Swinging arm and open gear case for the right drive wheel of a floor robot. Datum: pivot axis, at the motor's mounting face.
- Motor on the pivot axis, pointing inboard: 24.4 mm can, 30.8 mm long, 6.4 mm spigot, two M2 screws 17 mm apart.
- Wheel axle 51 mm behind, in two 5 × 11 × 5 bearings: one from 1.6 mm outboard to 3.4 inboard, one from 7.3 to 12.3 inboard. The tyre spans 1 to 21 mm inboard.
- Two gear pins, 2 × 16 mm: 13.4 behind and 7.8 up, 31.4 behind and 9.0 up. Their inboard ends stand 0.8 mm inboard. They carry gear wheels 25.7 and 29.6 mm across, from 2.1 and 5 mm outboard; the axle carries one of 34.7 mm, from 8.4 mm outboard.
- A cover closes the case 6.2 mm outboard and carries the outboard pivot. Three 2.2 mm screws hold it: 5 ahead and 14.4 up, 21.5 behind and 9.8 down, 58.6 behind and 21 up.
- The chassis and a hood over the arm each offer half of a round 28.4 mm seat, 24 to 26 mm inboard. The hood's roof, 26.35 mm above the pivot, is the arm's upper stop; its inside corners are bevelled by 0.8 mm.
- A switch plunger above the pivot, 13 mm inboard, is pressed in at radius 26 mm, and the switch opens when it has come out by 0.6 mm. The switch must stay closed until the wheel has dropped 20 mm, which is 23 degrees of the arm, and open at 25.
- Load: 21 N at the tyre.

One moulding can be gear case, motor mount, bearing housing and pivot, which keeps all their axes true to each other. I choose nylon with 30% glass, because gear centres must not creep.

A sleeve, 28.6 mm outside and 27.5 mm long, surrounds the motor. Its inner end, about 28 mm after draft, turns in the seat between chassis and hood, so the motor's housing is also the inboard pivot.

The bearings sit in a 15.6 mm boss that reaches 12.3 mm inboard, into the wheel. The tyre's 21 N acts 11 mm from the case, which is 231 N mm on a section of 280 mm³: under 1 MPa.

The case has a 1.6 mm floor and wall, with inside corners rounded by 0.8 mm. The pins are pressed into blind holes, so grease can't leak out along them.

A curved cam of 26 mm radius holds the switch in for about 22 degrees, then falls away by 1.5 mm. At 23 degrees the plunger has come out by under 0.2 mm, so the switch is still closed; at 25 it has come out by the 0.6 mm that opens it.

The part in CadQuery (millimetres):

```python
"""Right arm. From the pivot axis at the motor's face, x runs behind, y down and z outboard; it is drawn with y up, and mirrored at the end."""

import math
import cadquery as cq

WALL = 2
THIN = 1.6
DRAFT = 1
RIB_DRAFT = 0.6
CORNER_R = THIN / 2
STOUT_BEVEL = 1
PLAY, PRESS, LIGHT_PRESS, LEAD_IN, LAND = 0.2, 0.04, 0.02, 0.3, 2.8  # a light press, for thin pins in stiff plastics
VESTIGE = 0.6  # room for the stub of a gate
SMALL = 2.2  # thread-forming screws, ISO 7049
PILOT = {SMALL: 1.7}
BOSS = {SMALL: 4.8}
WELL_IN = 107
STAGE_1, STAGE_2 = (0.5, 12, 50, 2.1, 4.6), (0.6, 12, 48, 5, 8)
WHEEL_STAGE = (0.8, 12, 42, 8.4, 12.8)
SHIFT = 0.3
GEAR_PIN = (2, 16)
PIN_FLOOR = 0.8
GEAR_PIN_Z = -0.8
PIN_SPARE = 0.6
CASE_SEAM = 6.2
NOSE_R = 12.4
GEAR_ROOM = 0.7
GEAR_GATE_R = 3.6
MOTOR_D = 24.4
MOTOR_SPIGOT = 6.4
MOTOR_SCREW_R = 8.5
ARM_L = 51
ARM_X = 131
ARM_ARCH = 30
ARM_SCREWS, SLEEVE_D, SLEEVE_L = [(-5, 14.4), (21.5, -9.8), (58.6, 21)], 28.6, 27.5
AXLE_BEARING = (5, 11, 5)
AXLE_BEARING_AT = (-12.3, -3.4)
CAM_R, CAM_DWELL, CAM_RAMP, CAM_FALL = 26.05, 22, 7.5, 1.5  # the drop switch opens at 25 degrees, past a step of 20 mm


def tan(a):
    return math.tan(math.radians(a))


def polar(r, a, about=(0, 0)):
    return (about[0] + r * math.cos(math.radians(a)), about[1] + r * math.sin(math.radians(a)))


def wrap(z, *circles):
    """The outline of a band round circles (x, y, radius), given anticlockwise, at height z."""
    following = circles[1:] + circles[:1]
    ways = [math.degrees(math.atan2(b[1] - a[1], b[0] - a[0]) - math.acos((a[2] - b[2]) / math.dist(a[:2], b[:2])))
            for a, b in zip(circles, following)]
    outline = cq.Workplane("XY", origin=(0, 0, z)).moveTo(*polar(circles[0][2], ways[-1], circles[0]))
    for a, b, come, go in zip(circles, following, ways[-1:] + ways, ways):
        middle = come + ((go - come) % 360) / 2
        outline = outline.threePointArc(polar(a[2], middle, a), polar(a[2], go, a)).lineTo(*polar(b[2], go, b))
    return outline.close()


def turn(*profile, at=((0, 0),)):
    """A round feature from its half section (radius, height), at each place."""
    solid = cq.Workplane("XZ").polyline(profile).close().revolve(360, (0, 0), (0, 1)).val()
    return cq.Workplane("XY").pushPoints(list(at)).eachpoint(lambda place: solid.moved(place))


def discs(d, z0, z1, *centres, draft=0):
    """Discs that have diameter d at z0 and narrow toward z1."""
    end_r = d / 2 - abs(z1 - z0) * tan(draft)
    return turn((0, z0), (d / 2, z0), (end_r, z1), (0, z1), at=centres or [(0, 0)])


def holes(d, mouth, end, *centres):
    """The room of drafted seats or pilot holes, each with a lead-in at its mouth and a straight land at its end."""
    way = math.copysign(1, end - mouth)
    r = d / 2 + PRESS / 2 + (abs(end - mouth) - LEAD_IN - LAND) * tan(RIB_DRAFT)
    return turn((0, mouth), (r + LEAD_IN, mouth), (r, mouth + way * LEAD_IN), (d / 2, end - way * LAND), (d / 2, end), (0, end), at=centres)


def centre_distance(stage):
    return stage[0] * (stage[1] + stage[2]) / 2


def case_radius(stage):
    return stage[0] * (stage[2] / 2 + 1 - SHIFT) + GEAR_ROOM + THIN


def train(span, arch, last):
    """Centres of motor, first gear, second gear and output."""
    first, b, c = polar(centre_distance(STAGE_1), arch), centre_distance(STAGE_2), centre_distance(last)
    d, way = math.dist(first, (span, 0)), math.degrees(math.atan2(-first[1], span - first[0]))
    return [(0, 0), first, polar(b, way + math.degrees(math.acos((b * b + d * d - c * c) / (2 * b * d))), first), (span, 0)]


WHEEL_TRAIN = train(ARM_L, ARM_ARCH, WHEEL_STAGE)
GEAR_FLOOR = STAGE_1[3] - PLAY
MOTOR_SCREWS = [polar(MOTOR_SCREW_R, ARM_ARCH + a) for a in (90, 270)]
motor, first, second, axle = WHEEL_TRAIN


def case(z0, z1, inset=0):
    """The drafted block of the gear case, without its ears."""
    nose = wrap(z0, (*motor, NOSE_R - inset), (*axle, NOSE_R - inset), (*second, case_radius(STAGE_2) - inset - 0.1), (*first, case_radius(STAGE_1) - inset))
    output = wrap(z0, (*second, case_radius(STAGE_2) - inset), (*axle, case_radius(WHEEL_STAGE) - inset))
    return nose.extrude(z1 - z0, taper=RIB_DRAFT).union(output.extrude(z1 - z0, taper=RIB_DRAFT))


CAM_L = ARM_X - WELL_IN - 0.4


def cam(z, draft=0):
    """Holds the drop switch in until the wheel hangs free."""
    end = 90 + CAM_DWELL
    top, foot = polar(CAM_R + 0.1, end - 0.5), polar(CAM_R - CAM_FALL, end + CAM_RAMP)
    beyond = (3 * top[0] - 2 * foot[0], 3 * top[1] - 2 * foot[1])  # on the ramp's line, outside the disc
    sector = cq.Workplane("XY").polyline([(0, 0), polar(1.2 * CAM_R, 85), beyond, foot]).close().extrude(z, taper=draft)
    return sector.intersect(discs(2 * CAM_R, 0, z, draft=draft))


(_, seat, width), (inner, outer) = AXLE_BEARING, AXLE_BEARING_AT

# the gear case, with an ear for each screw
p = case(0, CASE_SEAM)
ear_r = (BOSS[SMALL] + 0.8) / 2
for screw in ARM_SCREWS:
    near = min(WHEEL_TRAIN, key=lambda c: math.dist(c, screw))
    p = p.union(wrap(0, (*screw, ear_r), (*near, ear_r)).extrude(CASE_SEAM, taper=RIB_DRAFT))

# the motor's sleeve
seat_r, narrowing = (MOTOR_D + PLAY) / 2, SLEEVE_L * tan(RIB_DRAFT)
p = p.union(discs(SLEEVE_D, 0, THIN))
p = p.union(turn((seat_r, 0), (SLEEVE_D / 2, 0), (SLEEVE_D / 2 - narrowing, -SLEEVE_L), (seat_r + narrowing, -SLEEVE_L)))

# the cam, and the rib that holds it
rib_from, rib_to = SLEEVE_D / 2 - 1, CAM_R - 1
rib = cq.Workplane("XY").moveTo(0, (rib_from + rib_to) / 2).rect(2, rib_to - rib_from).extrude(-CAM_L, taper=RIB_DRAFT)
p = p.union(cam(-CAM_L, RIB_DRAFT).cut(discs(2 * CAM_R - 5.2, 0, -CAM_L, draft=-RIB_DRAFT)).union(rib))
p = p.union(cam(THIN))
p = p.cut(turn((CAM_R - STOUT_BEVEL, -CAM_L), (CAM_R + STOUT_BEVEL, -CAM_L), (CAM_R + STOUT_BEVEL, 2 * STOUT_BEVEL - CAM_L)))  # it clears the hood's bevelled corner

# the gears' room, with its thrust bosses, pin seats and motor holes
p = p.cut(case(CASE_SEAM, THIN, THIN).edges("<Z").fillet(CORNER_R))
p = p.cut(discs(4.2, THIN, CASE_SEAM, *MOTOR_SCREWS))  # seats of the screws' heads
groove_floor = GEAR_FLOOR - VESTIGE
p = p.cut(discs(2 * GEAR_GATE_R + WALL, THIN, groove_floor, first).cut(discs(4.4, THIN, groove_floor, first)))  # the first gear's gate runs in this groove
pin_end = GEAR_PIN_Z - PIN_SPARE
for centre, mouth, draft in ((first, GEAR_FLOOR, 0), (second, STAGE_2[3] - PLAY, RIB_DRAFT)):
    p = p.union(discs(4.4, THIN, mouth, centre, draft=draft))
    p = p.union(discs(4.4, 0, pin_end - PIN_FLOOR, centre))
    p = p.cut(holes(GEAR_PIN[0] - LIGHT_PRESS, mouth, pin_end, centre))
p = p.cut(discs(MOTOR_SPIGOT + 0.05, 0, THIN)).cut(discs(2.3, 0, THIN, *MOTOR_SCREWS))

# the case's screws
p = p.union(discs(BOSS[SMALL], THIN, CASE_SEAM, ARM_SCREWS[1], draft=RIB_DRAFT))
p = p.cut(holes(PILOT[SMALL], CASE_SEAM, 0, *ARM_SCREWS))

# the axle's bearings
boss_r = (seat + 4.6) / 2
p = p.union(discs(2 * boss_r, 0, inner, axle, draft=DRAFT))
p = (
    p.edges("%CIRCLE")
    .filter(lambda e: abs(e.Center().z) < 0.01 and any(abs(e.radius() - r) < 0.01 for r in (seat_r, boss_r)))
    .fillet(CORNER_R)  # the motor's seat, and the root of the bearings' boss
)
p = p.cut(holes(seat - PRESS, inner, inner + width, axle))
p = p.cut(holes(seat - PRESS, THIN, outer, axle))
p = p.cut(discs(seat - 1.6, outer, inner + width, axle, draft=DRAFT))

result = p.mirror("XZ")
```
